All the switchgear in a wall box is wired on the bench, then goes in as one unit on this part. Coordinates: x from its centre line, y up from its lower edge.
- Case studs, M6: x ±68, y 20 and 230. They also earth it, and hold a hood's feet at the top.
- Two switches, M4 screws from the front: (-49.5, 162), (-7.5, 82), (7.5, 162), (49.5, 82).
- Terminal strip, M4 from the front: (±42, 38).
- Circuit board on 8 mm pillars: (±47, 181), (±47, 245).
- Heavy wires are tied down at (±67, 105).
- Earth studs on the case behind, at x 80, y 43, 63 and 83, need a nut driver from the front.
- Doorway: 192 × 254 mm clear.
- 100 N on a screwdriver may bend it 1.5 mm; screw ends have 2 mm free behind at the tightest.
- 3,000 a year.

Bending under the screwdriver sets the thickness. As a 160 mm wide beam between stud rows 210 mm apart, a 2 mm plate gives 0.9 mm under 100 N. A 1 mm plate would give 6.9 mm and drive the screw ends into the case.

At 160 × 250 mm it passes the doorway. A notch 13 mm deep and 60 mm high in the right edge clears the earth studs, leaving at least 10 mm from their axes for the driver. Pairs of 3 × 6 mm slots, 10 mm apart, take ties for the heavy wires.

It is flat with many holes, so I laser it: 6.6 mm for the studs, 5.4 mm for clinch nuts that let the switches and strip be screwed on from the front, and 4.2 mm for clinched board pillars. The sheet is galvanised because the seats are masked from the powder to conduct to earth, and the zinc protects them there.

All four board holes are 1 mm lower than asked, at y 180 and 244; the board moves with them and stays under the hood. At y 245 the upper two would be 5 mm from the top edge, 1 mm less than an M3 clinched pillar needs, so the edge might bulge and the pillars hold less firmly.

The part in OpenSCAD (millimetres):

```openscad
// Mounting plate, its front at z = 0. Y runs up from the case's underside, so the plate's lower edge is at y = 35.

$fn = 96;

HEIGHT = 320;
EARTH_X = 80;  // a stud for each cable, in line with the doorway
EARTH_Z = 98;
EARTH_PITCH = 20;
PLATE_W = 160;
PLATE_H = 250;
PLATE_T = 2;
STUDS = [for (z = [55, HEIGHT - 55], x = [-68, 68]) [x, z]];
LOAD_TIES = [for (x = [-67, 67]) [x, 140]];  // a pair of slots in the plate for each
HOOD_H = 74;
HOOD_Z = (HEIGHT + PLATE_H - HOOD_H) / 2;
BOARD_Z = HOOD_Z - 1;  // keeps the upper pillars 6 mm from the plate's top edge
BOARD_HOLES = [for (x = [-47, 47], y = [-32, 32]) [x, y]];
STRIP_Z = 73;
STRIP_FIX = 42;
K_Z = 157;
K_XS = [-28.5, 28.5];  // the left one switches the mains, the right one the generator
FEET = [[-21, 40], [21, -40]];
PLATE_NUTS = [
    for (k = K_XS, f = FEET) [k + f[0], K_Z + f[1]],
    [-STRIP_FIX, STRIP_Z],
    [STRIP_FIX, STRIP_Z]
];
STANDOFFS = [for (p = BOARD_HOLES) [p[0], BOARD_Z + p[1]]];

// Rounds the outer and the inner corners
module fillet(r) {
    offset(r = -r) offset(delta = r)
        offset(r = r) offset(delta = -r)
            children();
}

module rounded_rectangle(w, h, r) {
    offset(r = r) square([w - 2 * r, h - 2 * r], center = true);
}

module blank() {
    difference() {
        translate([0, HEIGHT / 2]) square([PLATE_W, PLATE_H], center = true);
        translate([EARTH_X, EARTH_Z])  // clears the earth studs
            square([26, 3 * EARTH_PITCH], center = true);
    }
}

module holes(places, d) {
    for (p = places) translate(p) circle(d = d);
}

module plate() {
    translate([0, 0, -PLATE_T])
        linear_extrude(PLATE_T)
            difference() {
                fillet(2) blank();
                for (p = LOAD_TIES, x = [-5, 5])
                    translate([p[0] + x, p[1]]) rounded_rectangle(3, 6, 1);
                holes(STUDS, 6.6);
                holes(PLATE_NUTS, 5.4);
                holes(STANDOFFS, 4.2);
            }
}

plate();
```
